Frame and cover the touch screen of a laboratory instrument, 600 a year. The frame stands against a slanted seam; in mm from the middle of its lower edge (x to the right, y up the slope, z out from the seam), the screen is 236 x 178 x 14 with a visible area of 215 x 163, centred at x = 0, y = 120, and its back lies on a steel bracket at z = 35. Through that bracket 2.9 mm tapping screws come 8.3 forward at x = ±122, y = 50 and 190. A snap-in standby switch needs a 19.2 x 13 cut-out at x = 97, y = 16, and a USB socket with a 14.8 x 7.8 body sits at x = -86, y = 16; both clip behind a 3 mm panel. Neighbours leave x = ±135.1 and y = -8 to 250. Fingers press with 1 N on the screen and 4 N on the switch, and the frame is wiped with water or alcohol.

The frame encloses powered electronics, so I use a flame-rated ABS. Dichloromethane and ethyl acetate attack it, which I accept on a part that is wiped only with water or alcohol. Moulding gives the shell, its bosses and its cut-outs in one shot, at 600 a year.

Its depth follows from what lies inside: 35 mm to the bracket, 14 mm of screen, 0.5 mm of play and a 3 mm front make 52.5 mm. Without the play, a screen 0.2 mm too thick, or bosses 0.2 mm too short, would let the screws press the frame onto the touch screen; with it, both together still leave 0.1 mm. The 3 mm wall is also what the switch and the USB socket snap behind.

The window is 218 x 166 mm outside and slopes in at 25° to just over the visible 215 x 163 mm, so a finger reaches the edge of the picture.

Four bosses beside the screen, 14.5 mm tall, take the screws from behind, so the front shows none. The shell is 270 x 226 mm, and its sides lean 1° to leave the mould.

CAD program (CadQuery, mm):

```python
"""Bezel."""

from math import radians, tan
import cadquery as cq

WALL, DRAFT, PILOT = 3, 1, 2.4
BEZEL_W, BEZEL_H, BEZEL_D, SCREEN_V, SCREEN = 270, 226, 52.5, 120, (215, 163)
DISPLAY, SWITCH_AT, USB_AT = (236, 178, 14), (97, 16), (-86, 16)
BEZEL_BOSSES = [(x, SCREEN_V + v) for x in (-122, 122) for v in (-70, 70)]
SCREEN_PLAY = 0.5  # keeps the front wall off the touch screen
SCREEN_BACK = BEZEL_D - WALL - SCREEN_PLAY - DISPLAY[2]


def pad(plane, w, h, r, depth, taper=0):
    outline = cq.Sketch().rect(w, h).vertices().fillet(r)
    return cq.Workplane(plane).placeSketch(outline).extrude(depth, taper=taper)


def window(point, w, h, r, depth):
    x, y = point
    return pad(cq.Plane(origin=(x, y, BEZEL_D - depth - 0.1)), w, h, r, 2 * depth + 0.2)


def bosses(body, points, z0, z1, d=6.5):
    """Cored bosses that hang from a wall at z1."""
    height = z1 - z0
    for x, y in points:
        base = cq.Vector(x, y, z0)
        boss = cq.Solid.makeCone(d / 2, d / 2 + height * tan(radians(DRAFT)), height, base)
        core = cq.Solid.makeCone(PILOT / 2, PILOT / 2 - height * tan(radians(0.6)), height, base)
        body = body.union(cq.Workplane(obj=boss)).cut(cq.Workplane(obj=core))
    return body


def bezel_form(inset=0):
    return (
        pad(
            cq.Plane(origin=(0, BEZEL_H / 2, 0)),
            BEZEL_W - 2 * inset,
            BEZEL_H - 2 * inset,
            7 - inset,
            BEZEL_D - inset,
            taper=DRAFT,
        )
        .faces(">Z")
        .edges()
        .fillet(4 - inset)
    )


screen_plane = cq.Plane(origin=(0, SCREEN_V, BEZEL_D), xDir=(1, 0, 0), normal=(0, 0, -1))

bezel = (
    bezel_form()
    .cut(bezel_form(WALL))
    .cut(pad(screen_plane, SCREEN[0] + 3, SCREEN[1] + 3, 3, WALL, taper=25))
    .cut(window(SWITCH_AT, 19.2, 13, 0.3, WALL))
    .cut(window(USB_AT, 15, 8, 0.5, WALL))
)

result = bosses(bezel, BEZEL_BOSSES, SCREEN_BACK, BEZEL_D - WALL)
```
